- One of two runners on which a crop-spraying drone lands.
- Datum: the runner's middle. Two legs reach it at 56 mm fore and aft, through clamps with 18 mm round seats that cover it from 36 to 76 mm.
- An M3 screw crosses each clamp and the runner at 56 mm, 19° off level as the legs lean, and fixes it.
- Beyond the clamps it carries a soft sleeve 158 mm long at each end, with a 17.5 mm bore that stretches on, and a ribbed plug for 18 mm tube.
- It must support the craft over at least 440 mm.
- A hard landing puts 260 N on one runner, at worst all on one tip.
- Mud, fertiliser, pesticide.
- 1,200 a year, changed by the operator when bent.

The clamps and sleeves ask for a plain 18 mm round, and the plugs for a tube. I saw it from 6061-T6 tube with a 1.5 mm wall and anodise it against fertiliser.

The worst case is 260 N on one tip, 187 mm beyond the leg: 49 N m on a section modulus of 296 mm³, or 164 MPa. That stays well below this alloy's yield of about 240 MPa. A landing that goes further bends the tube, and it is quick to replace.

The length is 486 mm. Each sleeve then starts 9 mm beyond its clamp and ends flush with the tube, where the plug closes it.

The only machining is a 3.2 mm cross hole at each leg. It runs 19° off level, so its mouths are centred 2.9 mm from the neutral axis, where a landing strains the tube a third as much as at its top and bottom. Both ends are alike, so the skid fits either side and either way round.

CAD program (CadQuery, mm):

```python
"""Skid."""

import cadquery as cq

LEG_Y = 56
LEG_D = 18
SKID_LENGTH = 486

SKID_WALL = 1.5
SKID_HOLES = [(y * LEG_Y, 0) for y in (1, -1)]

skid = (
    cq.Workplane("XZ")
    .circle(LEG_D / 2)
    .circle(LEG_D / 2 - SKID_WALL)
    .extrude(SKID_LENGTH / 2, both=True)
)
holes = cq.Workplane("YZ").pushPoints(SKID_HOLES).circle(3.2 / 2).extrude(LEG_D / 2 + 2, both=True)

result = skid.cut(holes)
```
